The rear axle of a small robot car rocks 5 degrees each way on two pins, one at the front and one at the rear. Zero is the outer face of the axle carrier's wall; outwards is positive.

The wall is 2 mm thick, with a 5.4 mm hole. A captive nut behind it has M4 thread from -1.1 to -4. Outside the wall hangs a 2 mm hanger with a flanged plain bush: bore 8, flange 1 thick towards the wall. At the front, a nylon washer 1.6 thick and 8.4 in the bore comes outside the hanger, and the axle should have 0.2 play each way there. At the rear there is no washer, and 1 mm each way is wanted. Each pin carries 25 N across its axis. It must stay tight while the axle rocks, and the same pin should serve both places. 3,000 a year.

A plain screw would pinch the hanger when tightened, so this is a shoulder screw: the shoulder seats hard on the carrier and the bush stays free. The front stack is 1 + 2 + 1.6 = 4.6 mm and the rear one 3, so a 5 mm shoulder gives 0.2 and 1 mm of play each way. One length serves both.

The shoulder is 7.95 mm across in the 8 mm bore. Its end bears on the wall round the 5.4 mm hole. A 3 mm neck, 1.3 long, lets the M4 thread finish clear of the shoulder, and the thread runs on right through the nut. With the rear hanger at its outermost, 25 N acts 3.5 mm from the wall and 4.8 from the neck's far end. Even if the neck took all of that, it would see 45 MPa.

Nothing in the pin's shape locks it. The bush rubs it to and fro, and with only the short neck to stretch, a little settling under the shoulder would slacken it. So each pin goes in with medium thread locker on its M4 thread, which is wiped free of oil first. The locker keeps the thread from turning even if the shoulder settles, and a hand spanner still undoes it.

It is turned from 12 mm hexagon bar of free-cutting steel. The bar's own flats make the head, 3.5 mm high and wide enough to keep the hanger on.

The model, in OpenSCAD:

```openscad
// Pivot pin. Shoulder screw, drawn tight against the carrier; z = 0 is under the head.

$fn = 96;

PIN_AF = 12;
PIN_HEAD = 3.5;
PIN_D = 7.95;
PIN_SEAT = 5;
PIN_L = 10.5;
PIN_THREAD = 4;  // goes in with medium thread locker
PIN_RELIEF = [3, 1.3];

eps = 0.01;

seat = PIN_D / 2;
neck = PIN_RELIEF[0] / 2;
thread = PIN_THREAD / 2;
run_out = -PIN_SEAT - PIN_RELIEF[1];

module head() {
    cylinder(r = PIN_AF / 2 / cos(30), h = PIN_HEAD, $fn = 6);
}

module shank() {
    rotate_extrude()
        polygon([
            [0, eps], [seat, eps],
            [seat, 0.3 - PIN_SEAT], [seat - 0.3, -PIN_SEAT],
            [neck, -PIN_SEAT], [neck, run_out],
            [thread, run_out], [thread, 0.5 - PIN_L],
            [thread - 0.5, -PIN_L], [0, -PIN_L]
        ]);
}

union() {
    head();
    shank();
}
```
